Outer skin of an automatic cart's rear leg, a box closed by an inner wall. x runs outward from the cart's centre, y across, z up from the floor (mm).

- Envelope: x 375–700, y ±675, z 40–732, corners cut 40. Beams need x below 389 above z 615.
- Inner wall: at x 375, y ±615.
- Load 18 kN, downward; 20 a year.
- End: doors 480 × 305 at y ±360, z 452.5; battery way 490 × 218 at −46, 166; button bezel 76 at 0, 520; isolator 58 at −420, 255; socket 40 at −520, 255.
- Side +y: wheel way x 421–628, up to z 262; terminal windows 156 × 28 at x 520, z 442 ± 26.5.
- Side −y: blanking plate 175 × 130 at 528, 442; hand hole 150 × 48 at 545, 238.
- Scanner's view: z 102.5–142.5, from y −335 round the corner along side −y.
- Both sides: M20 lifting bolts at 486, 671; corner lamps at z 636.

The skin has to carry 18 kN around many openings. At door height about 900 mm of wall is left, so 6 mm plate gives 5,400 mm² and 3.3 MPa. Stiffness between the openings and sound welding set the thickness, and S235 is enough.

One laser-cut sheet with six bends of 8 mm inside radius makes end, sides and cut corners without a seam. At the tunnel it returns in 60 mm lips, which meet the inner wall away from the corner.

Door openings are 20 mm smaller than their covers on every edge, which leaves a rim for M5 threads. The wheel way is open at the bottom, so a wheel needn't be lifted over a rim. The scanner's slot runs through the side and its lip, because any post there would blind it. The strip below the slot hangs from the end wall alone until it is welded to the inner wall.

CAD program (build123d, mm):

```python
"""Rear shell."""

import math
from build123d import *

LENGTH, WIDTH, SPAN = 1400, 1350, 750
END_X, SIDE_Y, TUNNEL_X = LENGTH / 2, WIDTH / 2, SPAN / 2
CLEARANCE, BEAM_Z, DECK_Z = 40, 615, 740
CORNER = 40
WALL, BEND_R, LIP = 6, 8, 60  # leg plate, its inside bend radius, and its return into the tunnel
DECK_T = 8
RIB_T = 8
UNDER_DECK = DECK_Z - DECK_T
BEAM_X = TUNNEL_X + WALL + BEND_R
SHELL_LINE = [(TUNNEL_X, LIP - SIDE_Y), (TUNNEL_X, -SIDE_Y), (END_X - CORNER, -SIDE_Y), (END_X, CORNER - SIDE_Y),
              (END_X, SIDE_Y - CORNER), (END_X - CORNER, SIDE_Y), (TUNNEL_X, SIDE_Y), (TUNNEL_X, SIDE_Y - LIP)]
DIAPHRAGM_Y = 222
BAY_WALL_Y = -322
BAY_Y = (BAY_WALL_Y + RIB_T + DIAPHRAGM_Y) / 2
LIFT_X = 486
LIFT_Z = 671
LIFT_THREAD = 20
REAR_STOP_Z = 520
BEZEL_CUP = 76
BEZEL_PCD = 88
LAMP_Z = 636
LAMP_PITCH = 120
LAMP_NOSE = 8  # the grommet of its lead
SCANNER_BODY = 45
SCANNER_HEAD = 45
CORNER_SLOT_H = 40
CORNER_SLOT_Y = -335
CHARGE_X, CHARGE_Z = 520, 442
STRIP_PITCH = 53
STRIP_SCREW = 64
TERMINAL_WINDOW = (156, 28)
COVER_X = 402
COVER_Z1 = 292
COVER_CUT = (55, 64)
COVER_SCREWS = [(459, 277), (416, 233), (412, 66)]
WRAP_SCREW_Z, WRAP_SCREW_OFF = (59, 279), 9
COVER_LAP, WHEEL_WAY = 30, (421, 628)  # a cover's lap over its opening, and the way out of a drive wheel
HATCH_X1, HATCH_Z0, HATCH_WAY, HATCH_WAY_AT = 650, 146, (150, 48), (545, 238)  # behind this hatch lie the corner scanner's plug and screws
HATCH_SCREWS = [*COVER_SCREWS[:2], (COVER_X + 12, HATCH_Z0 + 12), (HATCH_X1 - 12, HATCH_Z0 + 12), (HATCH_X1 - 12, COVER_SCREWS[0][1])]
BLANK_X, BLANK_SIZE = 528, (175, 130)
DOOR_Y, DOOR_Z, DOOR_SIZE, DOOR_EDGE, DOOR_CORNER = 360, 452.5, (480, 305), 10, 55
CASTOR_H = 190
BATTERY_WAY, BATTERY_WAY_Z = (490, 218), 166  # the pack slides out through the rear end
BATTERY_HATCH = (BATTERY_WAY[0] + 40, BATTERY_WAY[1] + 34)
ISOLATOR_AT = (-420, 255)
ISOLATOR_D = 58
ISOLATOR_PITCH = 56
SOCKET_AT = (-520, 255)
SOCKET_D = 40
SOCKET_PITCH = 44
CLEAR = {3: 3.4, 4: 4.5, 5: 5.5, 6: 6.6, 8: 9, 10: 11, 12: 13.5, 20: 22}
FROM_CORNER = (Align.MIN,) * 3
CUT = Mode.SUBTRACT


def corners(across, along):
    return [(sx * across / 2, sy * along / 2) for sx in (-1, 1) for sy in (-1, 1)]


def polar(radius, degrees):
    return radius * math.cos(math.radians(degrees)), radius * math.sin(math.radians(degrees))


def ring_of(radius, count, start=0):
    return [polar(radius, start + 360 * k / count) for k in range(count)]


def rim(size, edge, columns, rows):
    """Screws evenly spaced round the rim of a cover."""
    w, h = size[0] - 2 * edge, size[1] - 2 * edge
    return [(w * (i / (columns - 1) - 0.5), h * (j / (rows - 1) - 0.5)) for i in range(columns) for j in range(rows) if i in (0, columns - 1) or j in (0, rows - 1)]


def spots(places, points, z=0):
    """The points of a pattern, at each of some places."""
    return [place * Pos(x, y, z) for place in places for x, y in points]


def upright(x, y, z, out):
    """A place on an upright wall: z out of the wall, y up."""
    return Location(Plane((x, y, z), x_dir=(-out[1], out[0], 0), z_dir=(*out, 0)))


def on_side(sign, x, z):
    return upright(x, sign * SIDE_Y, z, (0, sign))


def on_end(y, z):
    return upright(END_X, y, z, (1, 0))


def on_corner(sign, z):
    return upright(END_X - CORNER / 2, sign * (SIDE_Y - CORNER / 2), z, (1, sign))


BEZEL_SCREWS = ring_of(BEZEL_PCD / 2, 4)
LAMP_SCREWS = [(0, -LAMP_PITCH / 2), (0, LAMP_PITCH / 2)]
DOOR_SCREWS = [p for x, y in ((DOOR_CORNER, DOOR_EDGE), (DOOR_EDGE, DOOR_CORNER)) for p in corners(DOOR_SIZE[0] - 2 * x, DOOR_SIZE[1] - 2 * y)]  # a pair at each corner
BLANK_SCREWS = rim(BLANK_SIZE, DOOR_EDGE, 2, 2)
HATCH_AT = on_end(BAY_Y, BATTERY_WAY_Z)
BATTERY_HATCH_SCREWS = rim(BATTERY_HATCH, DOOR_EDGE - 1, 3, 2)
SWITCH_SCREWS = [*spots([on_end(*ISOLATOR_AT)], corners(ISOLATOR_PITCH, ISOLATOR_PITCH)), *spots([on_end(*SOCKET_AT)], corners(SOCKET_PITCH, SOCKET_PITCH))]
WRAP_SCREWS = [on_corner(1, z) * Pos(-WRAP_SCREW_OFF, 0) for z in WRAP_SCREW_Z]
CHARGE_SCREWS = [(-STRIP_SCREW, 0), (STRIP_SCREW, 0)]
STRIPS = [(0, STRIP_PITCH / 2), (0, -STRIP_PITCH / 2)]


def bent(line, thickness, radius):
    """The section of a sheet whose outer face follows line, which turns left at each bend."""
    ways = [(Vector(b) - Vector(a)).normalized() for a, b in zip(line, line[1:])]
    lefts = [Vector(-w.Y, w.X) for w in ways]
    inside = [Vector(p) + (a + b) * (thickness / (1 + a.dot(b))) for p, a, b in zip(line, [lefts[0], *lefts], [*lefts, lefts[-1]])]
    with BuildSketch() as section:
        with BuildLine():
            FilletPolyline(*line, radius=radius + thickness)
            FilletPolyline(*inside, radius=radius)
            Line(line[0], inside[0])
            Line(line[-1], inside[-1])
        make_face()
    return section.sketch


def outline(points, radius=0, plane=Plane.XY):
    with BuildSketch(plane) as shape:
        with BuildLine():
            Polyline(*points, close=True)
        make_face()
        if radius:
            fillet(shape.vertices(), radius)
    return shape.sketch


def through(places, diameter, depth=WALL + 1):
    with Locations(*places):
        Hole(diameter / 2, depth)


def window(places, size, radius, depth=WALL + 1):
    with BuildSketch(*[Plane(place) for place in places], mode=Mode.PRIVATE) as shape:
        RectangleRounded(*size, radius)
    extrude(shape.sketch, depth, both=True, mode=CUT)


def less(size, margin):
    return size[0] - 2 * margin, size[1] - 2 * margin


def cover_shape(x0, x1, z0, z1):
    """A wheel cover or its opening in x and z: the upper corner toward the tunnel is cut off."""
    return [(x0, z0), (x1, z0), (x1, z1), (x0 + COVER_CUT[0], z1), (x0, z1 - COVER_CUT[1])]


def side_plane(y):
    return Plane((0, y, 0), x_dir=(1, 0, 0), z_dir=(0, -1, 0))


def leg_shell():
    """What both legs share: the bent plate, its wheel opening, and the holes of lamps and lifting rings."""
    with BuildPart() as shell:
        extrude(Pos(0, 0, CLEARANCE) * bent(SHELL_LINE, WALL, BEND_R), UNDER_DECK - CLEARANCE, dir=(0, 0, 1))
        with Locations((0, -SIDE_Y, BEAM_Z)):
            Box(BEAM_X, WIDTH, DECK_Z, align=FROM_CORNER, mode=CUT)
        way_in = cover_shape(*WHEEL_WAY, 0, COVER_Z1 - COVER_LAP)
        extrude(outline(way_in, 8, side_plane(SIDE_Y)), WALL + 1, both=True, mode=CUT)
        window([on_end(DOOR_Y, DOOR_Z)], less(DOOR_SIZE, 2 * DOOR_EDGE), 10)
        through([on_side(s, LIFT_X, LIFT_Z) for s in (-1, 1)], CLEAR[LIFT_THREAD])
        lamps = [on_corner(s, LAMP_Z) for s in (-1, 1)]
        through(lamps, LAMP_NOSE + 0.5)
        through(spots(lamps, LAMP_SCREWS), 4)
        through([*[on_side(1, *p) for p in COVER_SCREWS], *WRAP_SCREWS, *spots([on_end(DOOR_Y, DOOR_Z)], DOOR_SCREWS)], 5)
    return shell.part


def bezel_seat(places):
    through(places, BEZEL_CUP + 0.6)
    through(spots(places, BEZEL_SCREWS), 4)


with BuildPart() as shell:
    add(leg_shell())
    charger, blank, door = on_side(1, CHARGE_X, CHARGE_Z), on_side(-1, BLANK_X, CHARGE_Z), on_end(-DOOR_Y, DOOR_Z)
    window(spots([charger], STRIPS), TERMINAL_WINDOW, 10)
    through(spots([charger], CHARGE_SCREWS), 6)
    window([blank], less(BLANK_SIZE, 2 * DOOR_EDGE), 8)
    window([door], less(DOOR_SIZE, 2 * DOOR_EDGE), 10)
    window([on_side(-1, *HATCH_WAY_AT)], HATCH_WAY, 8)
    with Locations((0, CORNER_SLOT_Y, CASTOR_H - SCANNER_BODY - SCANNER_HEAD / 2)):
        Box(LENGTH, SIDE_Y, CORNER_SLOT_H, align=(Align.MIN, Align.MAX, Align.CENTER), mode=CUT)
    through([*spots([blank], BLANK_SCREWS), *spots([door], DOOR_SCREWS), *[on_side(-1, *p) for p in HATCH_SCREWS]], 5)
    bezel_seat([on_end(0, REAR_STOP_Z)])
    window([HATCH_AT], BATTERY_WAY, 3)
    through([on_end(*ISOLATOR_AT)], ISOLATOR_D + 1)
    through([on_end(*SOCKET_AT)], SOCKET_D + 1)
    through([*spots([HATCH_AT], BATTERY_HATCH_SCREWS), *SWITCH_SCREWS], 5)

result = shell.part
```
